- Half of the end cap on a lamp's folding light bar. It shuts in a small torch and, with the other half, latches the folded bar.
- Datum: the bar's end, its back face and the seam between the cap's halves.
- The bar is 11 deep and 13 wide, with three lengthwise grooves of 0.6 mm radius, 0.45 deep, in each flank, 2.15, 4.25 and 6.35 from its back face. The other half sends a boss into it, 4.2 mm across where it ends at the seam, 4.5 back from the bar's end and 4.25 from its back face.
- On the bar's end sit a 12 mm LED board, 1.2 thick, and an 11.4 mm optic whose 9 mm face ends 7.7 out.
- The folded cap rests on the handle's flat front. Behind that face, level with the bar's end, two springy hooks stand 2.0 apart. They end 1.6 deep and may each spread 0.8.
- The head must pass a 20 mm gap.
- Finger pulls of about 5 N, knocks of 50 N; 100,000 a year.

The cap takes knocks first and its stud rubs at every closing, so I mould it in PC-ABS, a tough plastic. Parting it lengthwise lets the torch simply be laid in and needs only two mould plates.

Both halves together are 18 mm wide and 15.5 deep. The stud adds 2.5 mm, which still passes the gap. The end wall is 1.9 mm thick, with a 9.6 mm window, and the optic's face lies 0.8 mm behind the outside, safe from scratches.

The stud's barb is 1.8 mm to each side of the seam against hooks at 1.0, so each hook spreads by 0.8. Its point narrows to 0.75 to find the gap, and a slope behind the barb lets a finger pull it free.

One flush screw passes through this half into the other's boss. Beads lie in the bar's grooves and stop it rocking. Each half's seam face leans back by half a degree toward the bar, so the seam gapes by one degree there and the screw always clamps.

CAD program (CadQuery, mm):

```python
"""Near cap.

The origin is the bar's hinge pivot: z runs along the bar to its tip, x from its back to its front.
The bar's end is at z = 149.5, its back face at x = 9.25 and the seam at y = 0; this half lies toward -y.
PIVOT_Z and STUD_Z are heights above the lamp's floor with the bar folded.
"""

from math import radians, tan
import cadquery as cq

DRAFT = 1
RIB_DRAFT = 0.6
PLAY = 0.1
CLEAR_D = 2.2
COUNTERBORE_D = 4.4
PIVOT_Z = 168.5
NECK_Y = 0.95
HOOK_Y = 1
CATCH_OVERLAP = 0.8
BARB_Y = HOOK_Y + CATCH_OVERLAP
STUD = [(-0.5, 0), (-0.5, NECK_Y), (0.75, NECK_Y), (1.6, BARB_Y), (2.5, 0.75), (2.5, 0)]
STUD_Z = 17.6
STUD_HIGH = 2.4
BAR_X = 14.75
BAR_DEEP = 11
BAR_WIDE = 13
BAR_TO = 149.5
BAR_BACK, BAR_FRONT = BAR_X - BAR_DEEP / 2, BAR_X + BAR_DEEP / 2
FLUTE_PITCH, FLUTE_R, FLUTE_DEPTH = 2.1, 0.6, 0.45
FLUTE_Y = BAR_WIDE / 2 + FLUTE_R - FLUTE_DEPTH
CROSS_X = 13.5
TIP_SCREW = 145
HEAD_SEAT = 7.4
SEAM_RELIEF = 0.5  # degrees: the seams gape toward the mouths, so that the screws always clamp the bar
CAP_DEEP = 15.5
CAP_HALF = 9
CAP_R = 1.8
CAP_BEVEL = 2.3
TIP_MOUTH = 141
TIP = 158
CAP_BACK, CAP_FRONT = BAR_X - CAP_DEEP / 2, BAR_X + CAP_DEEP / 2
TORCH_D = 12
OPTIC_HOLE = 9.6
TIP_WALL = 1.9


def prism(points, depth, angle=DRAFT):
    """A drafted polygon, from the seam toward the near side."""
    return cq.Workplane("XZ").polyline(points).close().extrude(depth, taper=angle)


def post(at, d, start, end, angle=0, plane="XZ"):
    """A boss or hole of diameter d at start; a positive angle widens it toward end."""
    return (
        cq.Workplane(plane)
        .workplane(offset=start)
        .center(*at)
        .circle(d / 2)
        .extrude(end - start, taper=-angle)
    )


def rectangle(x0, x1, y0, y1):
    return [(x0, y0), (x1, y0), (x1, y1), (x0, y1)]


def socket_keys(start, end):
    """Two beads that the screw draws into the bar's outer flutes, so that it cannot rock"""
    return (
        cq.Workplane("XY")
        .workplane(offset=start)
        .pushPoints([(CROSS_X - FLUTE_PITCH, -FLUTE_Y), (CROSS_X + FLUTE_PITCH, -FLUTE_Y)])
        .circle(FLUTE_R)
        .extrude(end - start)
    )


corner = CAP_R + 0.4
half = (
    cq.Workplane("XZ")
    .moveTo(CAP_BACK, TIP_MOUTH)
    .lineTo(CAP_FRONT, TIP_MOUTH)
    .lineTo(CAP_FRONT, TIP - corner)
    .tangentArcPoint((-corner, corner))
    .lineTo(CAP_BACK + corner, TIP)
    .tangentArcPoint((-corner, -corner))
    .close()
    .extrude(CAP_HALF, taper=DRAFT)
)
half = half.faces("<Y").edges("not <Z").fillet(CAP_R)
half = half.faces("<Z").edges("not >Y").fillet(0.8)

bevel = (
    cq.Workplane("YZ")
    .polyline([
        (-CAP_HALF - 1, TIP - CAP_BEVEL - 1),
        (-CAP_HALF + CAP_BEVEL + 1, TIP + 1),
        (-CAP_HALF - 1, TIP + 1),
    ])
    .close()
    .extrude(CAP_FRONT + 1)
)
half = half.cut(bevel)
half = half.cut(
    prism(rectangle(BAR_BACK - 0.2, BAR_FRONT + 0.2, TIP_MOUTH - 1, BAR_TO + 1), BAR_WIDE / 2, RIB_DRAFT)
)

# Room and window for the torch
half = half.cut(
    prism(
        rectangle(BAR_X - TORCH_D / 2 - 0.2, BAR_X + TORCH_D / 2 + 0.2, BAR_TO - 0.4, TIP - TIP_WALL),
        BAR_WIDE / 2 + PLAY,
        RIB_DRAFT,
    )
)
half = half.cut(post((BAR_X, 0), OPTIC_HOLE, TIP - 3, TIP, plane="XY"))
half = half.union(socket_keys(TIP_MOUTH + 0.5, BAR_TO - 0.6))

stud = (
    cq.Workplane("XY")
    .workplane(offset=PIVOT_Z - STUD_Z - STUD_HIGH)
    .polyline([(CAP_BACK - deep, -y) for deep, y in STUD[::-1]])
    .close()
    .extrude(STUD_HIGH)
)
half = half.union(stud)

# The seam's plane leaves the middle at seam_z and gapes toward the mouth
seam_z = TIP - 1
slope = tan(radians(SEAM_RELIEF))
seam = (
    cq.Workplane("YZ")
    .polyline([
        ((TIP_MOUTH - 1 - seam_z) * slope, TIP_MOUTH - 1),
        (1, TIP_MOUTH - 1),
        (1, TIP + 1),
        ((TIP + 1 - seam_z) * slope, TIP + 1),
    ])
    .close()
    .extrude(CAP_FRONT + 1)
)
half = half.cut(seam)

z = TIP_SCREW
result = (
    half
    .cut(post((CROSS_X, z), CLEAR_D, 0, CAP_HALF))
    .cut(post((CROSS_X, z), COUNTERBORE_D, HEAD_SEAT, CAP_HALF + 1, 5))
)
```
